In a toy's gearbox, a loose gear drives the shaft only through this hub. When a child holds the legs, the gear must ride over the hub and click back in.

All lengths run from the gear's face. The gear is acetal and has four radial grooves, 2.4 mm wide at the face and 0.8 deep, with flanks that rise at 40° from the face, from 2.5 to 5.5 mm radius. A spring pushes it against the hub with about 3.7 N. The shaft is a steel hexagon, 3 mm across flats. A clip 6 mm across sits on it, 5 mm from the gear's face, and takes the thrust. Before the clip is fitted, the hub is pressed on from that end of the shaft, teeth first. A neighbouring gear's neck passes 8.3 mm from the shaft's axis.

The hub must pass 28 mN m to the shaft without play. It runs greased. Yearly need: 100,000.

Torque passes twice here, from gear to teeth and from bore to hexagon. At 28 mN m and a mean radius of 4 mm the four teeth share only 7 N, so moulded acetal is enough, and it slides well in the greased acetal grooves.

The teeth match the grooves' width and 40° flanks. They end 0.1 mm short of the groove's bottom, and the disc stands 0.1 mm back from the gear's face. So the flanks carry the load, and the spring's force becomes a slip torque instead of being lost on flat faces. But that torque is too low: with a greased friction of 0.1 to 0.2, which adds 6 to 11° to the flank, 3.7 N x 4 mm x tan(46 to 51°) is only about 15 to 18 mN m, not 28. The gear's grooves set the flanks, so the hub can't make up the rest. The spring's designer is therefore asked for one that pushes with 7 to 8 N; the gear then rides over at 29 to 40 mN m, and these teeth suit it unchanged. With the 3.7 N spring the need is missed.

The disc is 11 mm across and 2 thick, well clear of the neighbour's neck. Behind it a slimmer hub, 6.4 mm across, runs back to the clip and gives the hexagon about 4.4 mm of full grip. The socket is 2.94 mm across flats, a press fit that takes out the play. Its lead-in, 3.9 mm across at its mouth and 45°, is at the toothed end, because the hub goes on teeth first. At the clip's end it would only trail, and the socket's sharp edge would meet steel that is 0.06 mm larger. Teeth and socket are both formed along the axis.

The part in FreeCAD (millimetres):

```python
"""Clutch hub."""

import math
import FreeCAD as App
import Part
from FreeCAD import Vector

DRAFT = 1.0
PRESS = 0.06
TOOTH_GAP = 0.1  # the teeth of a slip clutch bear on their flanks, not on tips or roots
SHAFT_AF = 3  # hexagon
CLUTCH_D, CLUTCH_HUB_D, CLUTCH_L, CLUTCH_TEETH, CLUTCH_TOOTH_W, CLUTCH_TOOTH_H = 11, 6.4, 5, 4, 2.4, 0.8
CLUTCH_FLANK = 40  # degrees


def tan(degrees):
    return math.tan(math.radians(degrees))


def polar(r, degrees):
    return r * math.cos(math.radians(degrees)), r * math.sin(math.radians(degrees))


def both_sides(half):
    """Corners of a symmetric outline, from those of its one half."""
    return half + [(-u, v) for u, v in reversed(half) if u]


def prism(points, way):
    """An outline extruded along way."""
    return Part.Face(Part.makePolygon(points + points[:1])).extrude(way)


def rod(d, start, end, draft):
    """A round boss, pin or hole along the z axis, d across at start."""
    length = abs(end - start)
    return Part.makeCone(d / 2, d / 2 - length * tan(draft), length, Vector(0, 0, start), Vector(0, 0, end - start))


def lead_in(d, mouth, way, size=0.3):
    """The chamfer at the mouth of a hole that runs on in the direction way."""
    return rod(d + 2 * size, mouth, mouth + way * 2 * size, 45)


def face_teeth(count, width, height, slope, inner, outer):
    """Radial teeth with flanks at that slope, of that width at z = 0; they stand on a face just under it."""
    flank = [(width / 2 - z / tan(slope), z) for z in (-TOOTH_GAP, height)]
    tooth = prism([Vector(inner, y, z) for y, z in both_sides(flank)], Vector(outer - inner, 0, 0))
    return [tooth.rotated(Vector(0, 0, 0), Vector(0, 0, 1), 360 * k / count) for k in range(count)]


def hexagon(across_flats):
    return [polar(across_flats / math.sqrt(3), 60 * k) for k in range(6)]


# z = 0 is the gear's face
hub = rod(CLUTCH_D, -TOOTH_GAP, -2.1, DRAFT)
hub = hub.fuse(rod(CLUTCH_HUB_D, -2.1, -CLUTCH_L, DRAFT))
hub = hub.multiFuse(face_teeth(CLUTCH_TEETH, CLUTCH_TOOTH_W, CLUTCH_TOOTH_H - TOOTH_GAP, CLUTCH_FLANK, 2.8, CLUTCH_D / 2 - 0.3))
hub = hub.removeSplitter()
hub = hub.cut(prism([Vector(x, y, -CLUTCH_L) for x, y in hexagon(SHAFT_AF - PRESS)], Vector(0, 0, CLUTCH_L + 1)))
hub = hub.cut(lead_in(SHAFT_AF + 0.3, -TOOTH_GAP, -1))  # the hub is pressed on teeth first

result = hub
Part.show(result)
```
